A stepper rotor has two 13 mm stacks of sheets like this one, with a ring magnet between them, and together they turn the shaft with up to 0.5 Nm, and at 961 rpm under light load. The shaft's seats are knurled, 6.5 mm in diameter, with a flat 6.0 mm across that runs the same way under both stacks; the stator's bore is 25.12 mm, with teeth every 7.2 degrees. The stacks face away from each other and must end up half a tooth pitch apart, without setting by hand, in 10,000 rotors a year that use 500,000 of these sheets. Each stack has 25 of them and, at the end away from the magnet, one end sheet with plain holes that take the last pegs.

The sheets are stamped from 0.5 mm M400-50A, and four half-sheared pegs on a 16 mm circle lock them into a stack that is pressed on whole.

A pitch of 7.2 degrees gives 50 teeth, cut by round notches of 0.95 mm centred 0.15 mm inside the rim. The finished diameter is 25 mm, which leaves 0.06 mm of air. The punched rim has stock, and the rotor is ground on its own shaft so that the gap stays even.

The main trick is the flat in the bore. The notches stand a quarter of a pitch off it. When the second stack is turned over, its notches stand a quarter pitch off the other way, so the two are half a pitch apart with one die and one shaft flat.

The bore is 6.41 mm, 0.09 mm under the seat, so it bites on the knurl, and the flat takes out any doubt about angle.

The model, in build123d:

```python
"""Rotor lamination."""

import math
from build123d import *

SHEET = 0.5
ROTOR_D = 25.0
NOTCH_D, NOTCH_SINK = 0.95, 0.15  # gaps between the teeth of rotor and poles
LOCK_D, LOCK_H = 1.5, 0.25  # half-sheared interlocks
ROTOR_TEETH = 50
ROTOR_LOCK_CIRCLE = 16.0
ROTOR_SEAT_D = 6.5
ROTOR_GRIP = 0.09
ROTOR_FLAT = 6.0  # across the flat that clocks both stacks
UP = (Align.CENTER, Align.CENTER, Align.MIN)
TOOTH_ANGLE = 360 / ROTOR_TEETH


def polar(radius, angle):
    return radius * math.cos(math.radians(angle)), radius * math.sin(math.radians(angle))


def ring_of(diameter, count, start=0.0):
    return [polar(diameter / 2, start + k * 360 / count) for k in range(count)]


ROTOR_LOCKS = ring_of(ROTOR_LOCK_CIRCLE, 4)
ROTOR_NOTCHES = ring_of(ROTOR_D - 2 * NOTCH_SINK, ROTOR_TEETH, TOOTH_ANGLE / 4)


def flatted(diameter, across):
    """A circle with a flat toward +Y."""
    with BuildSketch() as sketch:
        Circle(diameter / 2)
        with Locations((0, across - diameter / 2)):
            Rectangle(diameter, diameter, align=(Align.CENTER, Align.MIN), mode=Mode.SUBTRACT)
    return sketch.sketch


def rotor_bore():  # bites on the knurl, and lies on the flat
    return flatted(ROTOR_SEAT_D - ROTOR_GRIP, ROTOR_FLAT - ROTOR_GRIP / 2)


def rotor_sketch():
    with BuildSketch() as sketch:
        Circle(ROTOR_D / 2)
        add(rotor_bore(), mode=Mode.SUBTRACT)
        with Locations(*ROTOR_NOTCHES):
            Circle(NOTCH_D / 2, mode=Mode.SUBTRACT)
    return sketch.sketch


outline = rotor_sketch()
locks = ROTOR_LOCKS
end = False

with BuildPart() as part:
    extrude(outline, SHEET, dir=(0, 0, 1))
    with Locations(*locks):
        if not end:
            Cylinder(LOCK_D / 2, SHEET + LOCK_H, align=UP)
        Cylinder(LOCK_D / 2, SHEET if end else LOCK_H, align=UP, mode=Mode.SUBTRACT)

result = part.part
```
